On a solar wing's frame, a hinge fitting sits at the end of a beam with no joint of its own. A pair of flat plates, one on each face, has to join them, and must also cover a honeycomb spur beside the joint. Two frames need four plates in the year.

Datum: the beam's centreline (x = 0) and the outer end of the hinge fitting (y = 0).

- Fitting: 25 mm thick, y 0 to 52, and about 47 mm wide within the beam's width.
- Beam: 55 wide and 25 thick, from y = 52 onward.
- Spur core: 25 thick, from x = −28 to −290, one edge along y = 0, 60 deep at the beam and 36 at its tip.
- The hinge can twist the fitting about the beam's length with 15 N m.
- Vacuum, with large swings of temperature.

The joint has to carry twist across a butt, and two plates 26.5 mm apart do that as a couple: 15 N m / 0.0265 m = 566 N in the plane of each.

The plate is laser-cut from 1.5 mm 5052-H32 and bonded, so no holes weaken the thin beam. It is as wide as the beam, 55 mm, and 156 mm long: 52 over the fitting and 104 over the beam. At the butt itself the spur widens the plate to 139 mm; the first section that is only 55 wide lies 7.5 mm further along the beam. With the force at the middle of the fitting, that section sees at most 566 × 33.5 / 756 = 25 MPa, about an eighth of yield.

The cover for the spur is part of the same blank. It runs out to x = −290 and narrows from 62 mm at the centreline to 36, so no seam falls where the spur meets the beam. The plate is flat, so the same blank serves both faces and both wings.

CAD program (FreeCAD, mm):

```python
"""Spur plate. The origin is the middle of the 55 x 156 strip, so the fitting's outer end (y = 0 in the brief) is at y = -78 here."""

import FreeCAD as App
import Part
from FreeCAD import Vector

BLADE_H = 52
YOKE_W = 55
GUSSET_T = 1.5
SPUR_L = 290
SPUR = [Vector(x, y - 1.5 * BLADE_H, 0) for x, y in ((0, 0), (0, BLADE_H + 10), (-SPUR_L, BLADE_H / 2 + 10), (-SPUR_L, 0))]

strip = Part.makeBox(YOKE_W, 3 * BLADE_H, GUSSET_T, Vector(-YOKE_W / 2, -1.5 * BLADE_H, 0))
spur = Part.Face(Part.makePolygon(SPUR + SPUR[:1])).extrude(Vector(0, 0, GUSSET_T))

result = strip.fuse(spur).removeSplitter()
Part.show(result)
```
